The tipping tray of a parcel robot hangs on two arms. Each arm needs a short shaft that carries it in a single ball bearing. With two per robot we need 800 a year.

Measure along the axis from the bearing's outer face, positive toward the arm.
- Bearing: 12 bore, 8 wide, from 0 to -8; the inner ring is about 17 across at its face.
- Upright's sheet: 0 to 1.9, with a 20 hole round the axis.
- Arm: aluminium plate 7.94 thick, with a reamed 12 hole. Its near face must stand at 6.

The arm swings 45 degrees at every parcel. Take a radial load of 600 N, from the tilt motor's peak with the tray level. A bar between the two arms keeps them square to the axis. The arm must not work loose or turn on the shaft. Indoors with cardboard dust, no maintenance.

Two press fits and a fixed 6 mm between them call for a turned pin with a collar. The collar is 6 long, so it sets the arm's distance by itself. At 16 diameter it bears on the inner ring only, and passes the upright's 20 hole with 2 mm all round.

The arm's end is 12.04 in a reamed 12 hole: 0.04 of interference holds it in the aluminium. The bearing's end is 12.01, tight enough for the ring without closing the bearing. Both ends have 1 mm tapers to start the press. The arm's end stops just short of the plate's outer face.

Bending is greatest where the shaft enters the arm, 10 mm from the bearing's middle. 600 N x 10 mm on 12 diameter gives 35 MPa, which is low for 303 stainless steel. That grade turns cleanly and needs no plating, which would upset the fits.

CAD program (build123d, mm):

```python
"""Hinge shaft."""

import math
from build123d import *

UPRIGHT_X = 76
BEARING = (12, 28, 8)
LIFT_X = UPRIGHT_X + 6


def rounded(corners):
    """A face from corners (x, y) or (x, y, radius)."""
    ends = []
    for k, corner in enumerate(corners):
        at, r = Vector(*corner[:2]), corner[2] if len(corner) > 2 else 0
        u, v = ((Vector(*corners[i % len(corners)][:2]) - at).normalized() for i in (k - 1, k + 1))
        half = math.radians(u.get_angle(v)) / 2
        ends.append([at + u * (r / math.tan(half)), at + (u + v).normalized() * (r / math.sin(half) - r), at + v * (r / math.tan(half))] if r else [at])
    edges = [Edge.make_three_point_arc(*e) for e in ends if len(e) == 3]
    edges += [Edge.make_line(a[-1], b[0]) for a, b in zip(ends, ends[1:] + ends[:1]) if (a[-1] - b[0]).length > 1e-6]
    face = Face(Wire.combine(edges)[0])
    return face if face.normal_at().Z > 0 else -face


JOURNAL, COLLAR_L = BEARING[0] / 2, LIFT_X - UPRIGHT_X
SHAFT_PROFILE = [(0, COLLAR_L + 7.8), (JOURNAL - 0.5, COLLAR_L + 7.8), (JOURNAL + 0.02, COLLAR_L + 6.8), (JOURNAL + 0.02, COLLAR_L), (8, COLLAR_L), (8, 0),
                 (JOURNAL + 0.005, 0), (JOURNAL + 0.005, -8), (JOURNAL - 0.5, -9), (0, -9)]
profile = SHAFT_PROFILE

with BuildPart() as piece:
    with BuildSketch(Plane.XZ):
        add(rounded(profile))
    revolve(axis=Axis.Z)

result = piece.part
```
